A small worm shaft runs in a ball bearing pressed by hand into an upright cheek. The cover keeps the bearing in and takes the worm's thrust. Two per robot make 120 a year.

Datum: the shaft's axis, on the cheek's outer face.

- Bearing outside diameter 19 mm. Between it and the cover lies a shim ring, 13 × 19 mm, flush with the cheek.
- Two M3 threads, 13.5 mm above and below the axis.
- The cheek is 24 mm wide and ends 17.5 mm above the axis. A floor lies 21.5 mm below the axis.
- A belt pulley with a 16 mm end turns with the shaft, from 2 mm outside the cheek.
- Thrust: up to 320 N outward.
- The cover comes off and on while the shim is being picked.

The pulley leaves 2 mm, so the cover is a flat plate of exactly that thickness. It is stainless 304, laser-cut and tumbled, and needs no coating that would upset the shimmed end play.

The 17 mm bore clears the pulley's end by 0.5 mm all round and leaves a lip 1 mm wide over the shim's rim. That is enough, as the shim passes the thrust to the outer ring.

Each screw side carries 160 N, spread round half the lip and centred 7.8 mm inside the screw. The plate's end bears on the cheek beyond the screw and holds it level: at most 1,250 N mm across 22 mm less the 3.4 mm hole, 2 mm thick, is 100 MPa.

The plate is 22 mm wide, 1 mm inside the cheek on each side, and 36 mm long, which leaves 4.5 mm beyond each screw's centre and clears the floor. Its upper end stands 0.5 mm past the cheek's, and still has 4 mm to bear on beyond the screw's centre.

The part in FreeCAD (millimetres):

```python
"""Bearing cover."""

import FreeCAD as App
import Part
from FreeCAD import Vector

SIDES = (1, -1)  # above and below the axis
CLEAR = {3: 3.4, 4: 4.5, 5: 5.5, 6: 6.6, 8: 9, 10: 11}  # ISO 273 medium clearance holes
CHEEK_W = 24
COVER_T = 2
COVER_BORE = 17
COVER_SCREW = 13.5


def make_bearing_cover():
    width = CHEEK_W - 2
    height = 2 * COVER_SCREW + 9
    plate = Part.makeBox(width, height, COVER_T, Vector(-width / 2, -height / 2, 0))
    corners = [e for e in plate.Edges if abs(e.CenterOfMass.z - COVER_T / 2) < 1e-6]
    plate = plate.makeFillet(4, corners)
    holes = [Part.makeCylinder(COVER_BORE / 2, COVER_T)]
    for s in SIDES:
        holes.append(Part.makeCylinder(CLEAR[3] / 2, COVER_T, Vector(0, s * COVER_SCREW, 0)))
    return plate.cut(holes)


result = make_bearing_cover()
Part.show(result)
```
